This piece fills the opening in an AGV's deck and forms the floor of the conveyor cabinet that stands there.

Positions are from the centre, x along travel. The deck is 3 mm thick, and its opening is 558 x 402 mm with 13 mm corners; the lid must lie flush in it. Underneath is a steel frame with a 400 x 360 mm window and M4 threads at x = 0 and ±266, y = ±188. The cabinet's frame of 25 mm tube measures 410 x 500 mm outside. Its four feet stand on the lid, and their M5 screws pass through it into the frame at (±225, ±175).

Cables and a fitter's hands must pass from the cabinet to the electrics below, through at least 340 mm square. The feet press the lid onto the frame, which carries the load. 100 a year, indoors.

To lie flush, the lid takes the deck's own thickness: 3 mm DC01, laser-cut and powder-coated. At 556 x 400 mm with 12 mm corners it has a 1 mm gap all round.

The way through is 356 mm square. The cabinet's inside is 360 mm along the vehicle and the window below is 360 across. The lid's edge therefore stands 2 mm inside the tighter limit each way, and gives away almost no access.

Six M4 screws hold it to the frame. They are countersunk, because a head would spoil the flush deck; the sinks are 2.2 mm deep, so 3 mm sheet takes them.

The four foot screws only pass through. Their holes are 6.6 mm for an M5 screw, which lets the welded cabinet find its place on the threads below.

The part in FreeCAD (millimetres):

```python
"""Lid."""

import FreeCAD as App
import Part
from FreeCAD import Vector

DECK_T = 3
LID_L = 556
LID_W = 400
LID_R = 12
LID_SCREWS = [(x, y) for x in (-266, 0, 266) for y in (-188, 188)]
SERVICE_OPENING = 356  # the floor of the cabinet is open over the electrics
CLEAR = {3: 3.4, 4: 4.5, 5: 5.5, 6: 6.6, 8: 9}  # ISO 273 medium
SINK = 2.24  # ISO 10642 head over thread diameter
CABINET_L = 410
TAB_Y = 175
TAB_SCREW = 20


def grid(x, y):
    return [(i * x / 2, j * y / 2) for i in (-1, 1) for j in (-1, 1)]


TAB_SCREWS = grid(CABINET_L + 2 * TAB_SCREW, 2 * TAB_Y)


def rounded_plate(length, width, radius):
    box = Part.makeBox(length, width, DECK_T, Vector(-length / 2, -width / 2, 0))
    corners = [e for e in box.Edges if e.BoundBox.ZLength > DECK_T / 2]
    return box.makeFillet(radius, corners)


plate = rounded_plate(LID_L, LID_W, LID_R)
plate = plate.cut(rounded_plate(SERVICE_OPENING, SERVICE_OPENING, 10))

for x, y in TAB_SCREWS:
    plate = plate.cut(Part.makeCylinder(CLEAR[6] / 2, DECK_T + 2, Vector(x, y, -1)))

head_r = SINK * 4 / 2
for x, y in LID_SCREWS:
    plate = plate.cut(Part.makeCylinder(CLEAR[4] / 2, DECK_T + 2, Vector(x, y, -1)))
    # 90 degree countersink: as deep as its radius
    plate = plate.cut(Part.makeCone(0, head_r, head_r, Vector(x, y, DECK_T - head_r)))

result = plate
Part.show(result)
```
